- Upper eye of a spring balancer; it hangs the balancer's housing from a robot's elbow.
- Datum: centre of the eye, x along the pivot, z toward the housing.
- Bearing: sealed spherical roller, 50 × 90 × 28, from x = −16 to x = 12.
- The pivot shaft comes from the −x side and is 64 mm thick up to the bearing. Its 100 mm collar stands at x = −105.
- A 118 mm cap closes the +x side with four M5 screws on a 105 mm circle.
- The housing's end is a flat steel disc of 200 mm diameter at z = 80, to which the eye is joined for good.
- Pull: 12.5 kN at most, changing with every robot cycle.
- Painted machinery, indoors; 60 a year.

Since the eye joins a steel disc permanently, it is welded, and that rules out cast iron. Cast steel welds well, and a sand mould gives the round eye and its spreading foot in one piece.

The foot widens to about 183 mm and is 48 mm thick. It spreads the pull across most of the disc's width and leaves a margin for the weld inside the 200 mm edge.

The bearing seat is bored 41 mm deep from the cap side. Behind it the cored hole is 74 mm: that leaves a shoulder of about 8 mm for the bearing and more than 4 mm of air round the shaft. The eye is 121 mm across, so the two walls beside the seat have about 1,600 mm² together, and 12.5 kN gives 8 MPa. Only the cap side is machined, in soft jaws: its face, the seat and four M5 threads.

CAD program (FreeCAD, mm):

```python
"""Head eye."""

import math
import FreeCAD as App
import Part
from FreeCAD import Vector

DRAFT, STOCK = 1.5, 4  # sand castings: degrees, and machining allowance


def polar(radius, angle):
    return radius * math.cos(math.radians(angle)), radius * math.sin(math.radians(angle))


PITCH = 0.8  # M5
X_AXIS = Vector(1, 0, 0)


def ring(d, count, start=0):
    return tuple(polar(d / 2, start + 360 * k / count) for k in range(count))


def boss(d, below, above, edge=3):
    """A round cast boss or core print, drafted to both sides of the parting plane."""
    low, high = (d / 2 - depth * math.tan(math.radians(DRAFT)) for depth in (below, above))
    profile = [(0, -below), (low - edge, -below), (low, edge - below), (d / 2, 0),
               (high, above - edge), (high - edge, above), (0, above)]
    points = [Vector(x, r, 0) for r, x in profile]
    return Part.Face(Part.makePolygon(points + points[:1])).revolve(Vector(0, 0, 0), X_AXIS, 360)


EYE_BORE = 90
EYE_D = 120
EYE_HALF = 25
EYE_DEPTH = 41
EYE_THROAT = 74
EYE_SCREWS = ring(105, 4, 45)
SEAT_FIT = -0.03  # seats of outer rings are bored to N7


def eye_cuts():
    """The faced side of an eye, its bearing seat and the threads for its cap."""
    centre = Vector(EYE_HALF, 0, 0)
    r, lead = (EYE_BORE + SEAT_FIT) / 2, 1
    tools = [Part.makeCylinder(EYE_D / 2 + 2, STOCK + 1, centre, X_AXIS),
             Part.makeCylinder(r, EYE_DEPTH, centre, -X_AXIS),
             Part.makeCone(r + lead, r, lead, centre, -X_AXIS)]
    for y, z in EYE_SCREWS:
        spot = Vector(EYE_HALF, y, z)
        tools.append(Part.makeCylinder(5 / 2, 12, spot, -X_AXIS))
        # a tap drill goes two pitches deeper
        tools.append(Part.makeCylinder((5 - PITCH) / 2, 12 + 2 * PITCH, spot, -X_AXIS))
    return tools


LUG_FOOT = 80


def eye_body(foot, half):
    """A cast eye whose shank ends at z = foot."""
    radius, depth, edge = 58, EYE_HALF - 1, 8

    # the flanks of the shank touch the circle round the eye
    rise = foot + 20
    angle = math.atan2(rise, half) - math.acos((radius - 10) / math.hypot(half, rise))
    out = Vector(0, math.cos(angle), math.sin(angle))
    along = Vector(0, -math.sin(angle), math.cos(angle))

    # one drafted flank, with its outer edges rounded
    top = radius - depth * math.tan(math.radians(DRAFT))
    section = [(-200, -depth), (top, -depth), (radius, 0), (top, depth), (-200, depth)]
    points = [out * n + X_AXIS * x - along * 200 for n, x in section]
    flank = Part.Face(Part.makePolygon(points + points[:1])).extrude(along * 400)
    edges = [e for e in flank.Edges
             if abs(e.CenterOfMass.x) > depth - 0.01 and e.CenterOfMass.dot(out) > 0]
    flank = flank.makeFillet(edge, edges)

    bottom = radius * math.sin(angle)
    length = Part.makeBox(80, 300, foot - bottom, Vector(-40, -150, bottom))
    shank = flank.common(flank.mirror(Vector(0, 0, 0), Vector(0, 1, 0))).common(length)
    return shank.fuse(boss(EYE_D + 1, EYE_HALF, EYE_HALF + STOCK)).removeSplitter()


HEAD_EYE = (LUG_FOOT, 88)
body = eye_body(*HEAD_EYE)
throat = boss(EYE_THROAT, 70, 70)

piece = body.cut(throat)
for tool in eye_cuts():
    piece = piece.cut(tool)

result = piece.removeSplitter()
Part.show(result)
```
